In a floor jack's cylinder, a piston drives a crosshead through a rod, which is the part wanted here. Take the floor of the piston's pocket as zero: the pocket is 50 mm in bore and 8 mm deep, with an M16 × 2 hole 31 mm deep in its floor. The crosshead's flat face lies at 478.9 mm and has a socket 26 mm in bore and 25 mm deep, crossed by an 8 mm pin hole 12 mm in. Between them the rod slides 205 mm through a 50 mm guide bush, an O-ring and a wiper. The cylinder rocks on trunnions, whose axis is 868 mm from the crosshead's at full stroke. It pushes with 343 kN at the rated load and 514 kN in a static test; springs push it home. Outside the wiper there is water, salt and grit. Quantity: 1,000 a year.

The rod is always in compression, so its ends need good shoulders rather than strong threads. I take 42CrMo4, quenched and tempered, turned, then ground and hard chromed to 49.9 mm so that the seal and wiper run on a smooth face that resists rust.

At 514 kN the section bears 263 MPa. Rod and cylinder together make a strut pinned at the crosshead and the trunnions, 868 mm apart at full stroke. With the rod's section all the way, its Euler load is about 840 kN, 1.6 times the test load, and the cylinder is stiffer than that. Yield, at some 650 MPa, would take about 1,270 kN, so I count on buckling as the limit.

At the front, a 25.9 mm tip, 24 mm long, centres the rod in the crosshead. It stops 1 mm short of the socket's floor, so the shoulder round it takes the push: 514 kN / 1,280 mm² = 402 MPa, the highest direct stress in the piece. A cross hole for an 8 mm pin only keeps the two together.

At the rear, the full diameter sits in the piston's pocket, and an M16 spigot 28 mm long, with a thread relief, holds the piston on.

The part in FreeCAD (millimetres):

```python
"""Ram. z runs forward from the piston."""

from math import cos, radians, sin
import FreeCAD as App
import Part
from FreeCAD import Vector


def polar(centre, radius, angle):
    return centre[0] + radius * cos(radians(angle)), centre[1] + radius * sin(radians(angle))


FIT = 0.1
PIVOT = (585, 284)
CRANK_R, CRANK_LEAD = 200, 23
CRANK = polar(PIVOT, CRANK_R, 270 + CRANK_LEAD)
TRUNNION = (1327, CRANK[1])
RAM_D = 50
PISTON_L = 75
FOOT_T = 16
FOOT_PLUG = 14
PISTON_THREAD = (16, 2)
RAM_SPIGOT = 8
TANK_SPIGOT = 14
BASE_FACE = -45
FOOT_Y = BASE_FACE - TANK_SPIGOT
PISTON_Y = FOOT_Y - FOOT_T - FOOT_PLUG
HEAD_FLAT = 29
RAM_TIP = (26, 24)
RAM_PIN = (8, 12)
RAM_L = TRUNNION[0] + PISTON_Y - PISTON_L + RAM_SPIGOT - CRANK[0] - HEAD_FLAT


def half(*points):
    """Half section of a round piece about z, from (diameter, z) corners."""
    corners = [Vector(d / 2, 0, z) for d, z in points]
    return Part.Face(Part.makePolygon(corners + corners[:1]))


def threaded_end(d, pitch, start, end):
    """A relief of two pitches, the thread and its chamfer."""
    root = round(d - 1.5 * pitch, 1)
    return [(root, start), (root, start + 2 * pitch), (d, start + 2 * pitch), (d, end - (d - root) / 2), (root, end)]


tip, end = RAM_TIP[0] - FIT, RAM_L + RAM_TIP[1]
ram = half((0, -28), *[(d, -z) for d, z in threaded_end(*PISTON_THREAD, 0, 28)[::-1]], (RAM_D - 2, 0), (RAM_D - FIT, 2),
           (RAM_D - FIT, RAM_L - 3), (RAM_D - 2, RAM_L), (tip, RAM_L), (tip, end - 1), (tip - 2, end), (0, end)
           ).revolve(Vector(0, 0, 0), Vector(0, 0, 1), 360)
pin_hole = Part.makeCylinder(RAM_PIN[0] / 2, 2 * RAM_D, Vector(0, -RAM_D, RAM_L + RAM_PIN[1]), Vector(0, 1, 0))

result = ram.cut(pin_hole)
Part.show(result)
```
